Cover the tray side of a delivery robot's left pillar. Datum: the floor under the robot's middle, y rearward, z up, x outward.

The visible face is flat at x = 213; the steel upright lies at 216.2. M5 screws clamp tray brackets and crossbar through the cover, inside steel sleeves 9 mm across, at (y,z) (-44,375), (18,375), (-3,568), (59,568), (38,761), (100,761), (79,954), (141,954), (124,1141), (176,1141).

The outer panel meets it on a plane that stands at x = 235 on the floor, leaning in 0.7°, along (-178,36), (184,36), (200,255)R130, (104,405)R200, (140,690)R2000, (244,1170)R38, (16,1150)R85, (-96,745)R3000, (-212,345)R420. Its screw bosses end at x = 239: (120,322), (-110,420), (75,420), (-40,620), (100,620), (15,820), (141,820), (66,1030), (186,1030); one outside screw enters at x = 229, (-172,312).

A foot and cables need y -135 to 70 free up to z = 288. A lid seals just above. The base's shell reaches up to z = 238 under the cover. Cables leave at (150,1143). Temperature varies by 30 K. 3,000 a year.

A part over 900 mm tall in plastic, bolted to steel, will move against it. From the lowest tray's screws to the top ones is 783 mm. ABS grows 783 x 0.00009 x 30 = 2.1 mm over 30 K. So only the two lowest holes are round and locate the cover. The other eight are slots along the upright with 4 mm each way, which leaves 1.9 mm for moulding scatter.

The wall is 3 mm, a little less than the 3.2 mm to the upright, so the M5 screws clamp steel sleeves and never squeeze plastic.

It is one ABS moulding: a flat face with a leaning edge that follows the panel's rim, 0.5 mm inside it. Nine deep wells take the panel's screws from the tray side, and a boss takes the one from outside. The lower edge ends at z = 240, with a gap for foot and cables that stops below the lid's seal. A 22 mm hole at the top passes the cables.

CAD program (CadQuery, mm):

```python
"""Left cover. Built as its right-hand twin, with x outward, and then mirrored: the result lies at negative x."""

import math
import cadquery as cq


def tan(degrees):
    return math.tan(math.radians(degrees))


def sin(degrees):
    return math.sin(math.radians(degrees))


def cos(degrees):
    return math.cos(math.radians(degrees))


DEPTH = 531
SIDES = (-1, 1)
WALL = 3  # moulded shells
DRAFT = 1
SHUT_OFF = 3  # lean of the edges where a mould's steel shuts on steel
EASE, ROOT_R = 0.4, 1  # radii in the mouldings' inside corners: between walls as a share of the wall, and at the roots of bosses
SEAM = 0.5  # between neighbouring shells
WELL_D, WELL_WALL, WELL_FLOOR = 9.5, 2, 2.5  # sunk seat for a screw's head
BOSS_D, BOSS_PILOT = 7.2, 2.9  # for 3.5 thread-forming screws
LIMITER_D = 9
LIMITER_SLIDE = 4  # each way in its slot, for the cover's shrinkage and its growth with heat
CLEAR = {3: 3.4, 3.5: 4, 4: 4.5, 5: 5.5, 6: 6.6, 8: 9}  # clearance holes to ISO 273, but 4 for the 3.5 thread-forming screws
PILLAR = [(-178, 36, 60, 24), (184, 36, 70, 24), (200, 255, 130, 24), (104, 405, 200, 24), (140, 690, 2000, 24),
          (244, 1170, 38, 42), (16, 1150, 85, 74), (-96, 745, 3000, 80), (-212, 345, 420, 50)]
PILLAR_X = 213  # the black faces toward the trays
RIM_X, RIM_LEAN = 235, 0.7  # the seam between white and black, at the floor, and its lean
COVER_Z = 240  # lower edge of the black cover
COVER_GAP = (-135, 70, 288)  # opening for foot and cables under the lid: y, y, top
PANEL_SCREWS = [(120, 322), (-110, 420), (75, 420), (-40, 620), (100, 620), (15, 820), (141, 820), (66, 1030), (186, 1030)]  # from inside
PANEL_UPPER_SCREW = (-172, 312)
PANEL_BOSS_X, PANEL_SEAT_X, PANEL_BOSS_DEEP = 239, 229, 12  # where panel and cover bear on each other
TRAY_T = 2.5
TRAY_RIB = 8
TRAY_COUNT, TRAY_FIRST, TRAY_ROOM = 4, 367, 180  # top of the lowest mat; free height over each
MAT_T = 1.5
MAT_RIB = 1
TRAY_STACK = TRAY_RIB + TRAY_T + MAT_T + MAT_RIB
TRAY_PITCH = TRAY_ROOM + TRAY_STACK
LEVELS = [TRAY_FIRST - TRAY_STACK + k * TRAY_PITCH for k in range(TRAY_COUNT)]  # tops of the brackets' flanges, on which the trays stand
HEAD_Z = LEVELS[-1] + TRAY_STACK + TRAY_ROOM
LEAN = 12  # of the uprights
UPRIGHT_OVER_AXLE = 436
BRACKET_RISE = 21
BRACKET_SPAN = 1.5 * TRAY_PITCH * tan(LEAN)  # one row of holes serves every level
BRACKET_SCREWS = [((z + BRACKET_RISE - UPRIGHT_OVER_AXLE) * tan(LEAN) + s * BRACKET_SPAN / 2, z + BRACKET_RISE) for z in LEVELS for s in SIDES]
CROSSBAR_Y = 150
CROSSBAR_Z = HEAD_Z + WALL
CROSSBAR_HOLES = 52
CROSSBAR_SCREWS = [(CROSSBAR_Y + s * CROSSBAR_HOLES / 2, CROSSBAR_Z + 12) for s in SIDES]
NECK, NECK_D = (CROSSBAR_Y, 1143), 22  # cable way from pillar to head
FAR = 1500  # longer than any piece


def rounded(corners, workplane, inset=0):
    """A wire on a workplane through anticlockwise corners (u, v, radius), moved in by inset."""
    count = len(corners)
    points = [cq.Vector(c[0], c[1]) for c in corners]
    turns = []
    for k, point in enumerate(points):
        a, b = (point - points[k - 1]).normalized(), (points[(k + 1) % count] - point).normalized()
        bend = a.cross(b).z
        tip = point + (b - a) * (inset / bend)
        radius = corners[k][2] and max(corners[k][2] - math.copysign(1, bend) * inset, 0.5)
        half = math.acos(a.dot(b)) / 2
        turn = (tip - a * (radius * math.tan(half)),
                tip + (b - a).normalized() * (radius * (1 / math.cos(half) - 1)),
                tip + b * (radius * math.tan(half)))
        turns.append([p.toTuple()[:2] for p in turn])
    outline = workplane.moveTo(*turns[0][0])
    for k, (start, middle, end) in enumerate(turns):
        if k:
            outline = outline.lineTo(*start)
        if corners[k][2]:
            outline = outline.threePointArc(middle, end)
    return outline.close().val()


def tapered(corners, workplane, height, draft=DRAFT):
    """A prism on a workplane that narrows by its draft."""
    return cq.Solid.makeLoft([rounded(corners, workplane.workplane(offset=h), h * tan(draft)) for h in (0, height)], True)


def peg(x, at, diameter, length, draft=DRAFT):
    """A cone that starts at x with this diameter and widens toward the trays."""
    origin, way = cq.Vector(x, *at), cq.Vector(-1, 0, 0)
    if not draft:
        return cq.Solid.makeCylinder(diameter / 2, length, origin, way)
    return cq.Solid.makeCone(diameter / 2, diameter / 2 + length * tan(draft), length, origin, way)


RIM = cq.Plane(origin=(RIM_X, 0, 0), xDir=(0, 1, 0), normal=(cos(RIM_LEAN), 0, sin(RIM_LEAN)))


def cover_body(wall=0):
    """The black side of a pillar, from its flat face to the seam; with wall, the room inside it."""
    body = cq.Solid.makeLoft([
        rounded(PILLAR, cq.Workplane(RIM).workplane(offset=1 if wall else 0), SEAM + wall),
        rounded(PILLAR, cq.Workplane(RIM).workplane(offset=-30), SEAM + wall + 30 * tan(5)),
    ], True)
    outward = cq.Workplane("YZ", origin=(PILLAR_X + wall, 0, 0)).rect(2 * FAR, 2 * FAR).extrude(FAR)
    return cq.Workplane(obj=body).intersect(outward)


def cover_openings():
    """Below the lid the cover ends, and spares the upright's foot; at the top the cables pass into the head."""
    y0, y1, top = COVER_GAP
    end = [(-DEPTH, 0, 0), (DEPTH, 0, 0), (DEPTH, COVER_Z, 0), (y1, COVER_Z, 0), (y1, top, 8), (y0, top, 8), (y0, COVER_Z, 0), (-DEPTH, COVER_Z, 0)]
    return [tapered(end, cq.Workplane("YZ", origin=(PILLAR_X - 1, 0, 0)), 30, SHUT_OFF),
            peg(PILLAR_X + WALL + 1, NECK, NECK_D, WALL + 2, SHUT_OFF)]


def make_right_cover():
    """Two round holes at the lowest tray locate it; all above are slots along the upright"""
    room = cover_body(WALL).faces("<X").edges().fillet(EASE * WALL)
    cover = cover_body().cut(room)

    # Sunk screw seats
    length = PANEL_BOSS_X - PILLAR_X
    for seat in PANEL_SCREWS:
        cover = (
            cover.union(peg(PANEL_BOSS_X, seat, WELL_D + 2 * WELL_WALL, length - 1))
            .cut(peg(PANEL_BOSS_X - WELL_FLOOR, seat, WELL_D, length))
            .cut(peg(PANEL_BOSS_X, seat, CLEAR[3.5], WELL_FLOOR, 0))
        )

    # Boss for a thread-forming screw
    cover = (
        cover.union(peg(PANEL_SEAT_X, PANEL_UPPER_SCREW, BOSS_D, PANEL_SEAT_X - PILLAR_X - 1, DRAFT * 0.75))
        .cut(peg(PANEL_SEAT_X, PANEL_UPPER_SCREW, BOSS_PILOT, PANEL_BOSS_DEEP, -DRAFT * 0.6))
    )

    # The inside corners in which boss and wells meet the wall
    cover = (
        cover.edges("%CIRCLE")
        .filter(lambda e: abs(e.Center().x - PILLAR_X - WALL) < 0.01 and e.radius() < WELL_D)
        .fillet(ROOT_R)
    )

    for opening in cover_openings():
        cover = cover.cut(opening)

    limiters = (
        cq.Workplane("YZ", origin=(PILLAR_X, 0, 0))
        .pushPoints(BRACKET_SCREWS[:2])
        .circle(LIMITER_D / 2)
        .pushPoints(BRACKET_SCREWS[2:] + CROSSBAR_SCREWS)
        .slot2D(2 * LIMITER_SLIDE + LIMITER_D, LIMITER_D, 90 - LEAN)
        .extrude(WALL)
    )
    return cover.cut(limiters)


result = make_right_cover().mirror("YZ")
```
